In a fire robot's monitor, water rises out of a turning spindle and must be led over and down to the next pipe. Design the pipe between them. Datum: the centre of the spindle's upper face; its axis is upright.

- Spindle end: aluminium, 104 mm outside, 88 mm bore.
- Next pipe: aluminium, 106 mm outside, 94 mm bore. It begins 276 mm out and 25 mm above the datum, and leads away 23.5 degrees below level.
- Both joints are welded.
- Stay above the datum within 82 mm of the axis; the bearing's screws are there.
- Flow 40 L/s, 8 bar; test at 12 bar.
- Recoil of 1,600 N from the nozzle passes through this pipe. Its line runs up to 320 mm from the far joint.
- 100 a year, outdoors.

The water turns through 113.5 degrees in little room. A radius of 76 mm on a 106 mm pipe leaves only 23 mm inside the bend, too tight for bending tube. I sand-cast it in A356, which welds to its aluminium neighbours, round a single core. Both ends are faced.

From the spindle the pipe rises 29 mm, turns, and runs straight for 185 mm to the next joint. Casting the straight in one with the bend saves a weld.

The bore is 94 mm, as in the next pipe, and the water moves at 5.8 m/s. The 6 mm wall is easy to cast and weld, and is just strong enough: 12 bar stretches the straight with 1.2 x 47 / 6 = 9.4 MPa, and the inside of the tight bend with about twice that, 19 MPa. The recoil bends the pipe with up to 1,600 N x 0.32 m = 512 N m, about 11.5 MPa in the straight. A bend flattens under such a load: with 1.8 / (6 x 76 / 50²)^(2/3) = 5.6 times the stress, the wall at its sides sees up to 64 MPa. The 8 bar at work add 0.8 x 47 / 6 = 6 MPa there, which makes 70 MPa. Even as cast, A356 yields only at about 80 MPa.

Where the bend ends, 85 mm out, the underside is some 50 mm above the datum, clear of the screws; it sinks below the datum only from 200 mm out. Powder coating protects it with the welded assembly.

The model, in CadQuery:

```python
"""Crown bend. The origin is the centre of the spindle's upper face; x points up the spindle's axis, and y out toward the next pipe."""

import math
import cadquery as cq

PAN_X = -234
PAN_Z = 805
TILT_X = -412
TILT_Z = 762
LOOP_D, LOOP_WALL, CROWN_R, CROWN_RISE, RETURN_R = 106, 6, 76, 29, 84
OUTLET_R = 56
OUTLET_LEGS = (0, 25)
SWIVEL_LOW = -92
SWIVEL_FLANGE = 8
SPINDLE_TOP = 79
FOOT_STUB = 24
TILT_Y = SPINDLE_TOP + OUTLET_LEGS[0] + OUTLET_R  # the jet passes through the pan axis, so its recoil turns nothing


def bend(d, wall, r, angle, before, after):
    """A pipe that starts along +x and turns toward +y, with a straight before and after."""
    turn = math.radians(angle)
    outlet = cq.Plane(
        origin=(before + r * math.sin(turn), r - r * math.cos(turn), 0),
        xDir=(-math.sin(turn), math.cos(turn), 0),
        normal=(math.cos(turn), math.sin(turn), 0),
    )
    inlet_leg = cq.Workplane("YZ").circle(d / 2).circle(d / 2 - wall).extrude(before)
    elbow = (
        cq.Workplane("YZ", origin=(before, 0, 0))
        .circle(d / 2)
        .circle(d / 2 - wall)
        .revolve(angle, (r, 0, 0), (r, 1, 0))
    )
    outlet_leg = cq.Workplane(outlet).circle(d / 2).circle(d / 2 - wall).extrude(after)
    return elbow.union(inlet_leg).union(outlet_leg)


FOOT_Z = SWIVEL_LOW - SWIVEL_FLANGE


def loop_geometry():
    """The straight between the crown, which leaves the pan swivel upward, and the return, which enters the tilt swivel from the right."""
    start = cq.Vector(PAN_X, 0, PAN_Z + SPINDLE_TOP + CROWN_RISE)
    end = cq.Vector(TILT_X, TILT_Y - FOOT_Z + FOOT_STUB, TILT_Z)
    up, right, way = cq.Vector(0, 0, 1), cq.Vector(0, 1, 0), cq.Vector(-1, 2, -2)
    for _ in range(200):
        crown, back = up.getAngle(way), way.getAngle(right * -1)
        first, second = CROWN_R * math.tan(crown / 2), RETURN_R * math.tan(back / 2)
        way = end + right * second - start - up * first
    return way.Length - first - second, math.degrees(crown)


LOOP_STRAIGHT, CROWN_ANGLE = loop_geometry()
CROWN_BEND = (LOOP_D, LOOP_WALL, CROWN_R, CROWN_ANGLE, CROWN_RISE, LOOP_STRAIGHT - 40)

result = bend(*CROWN_BEND)
```
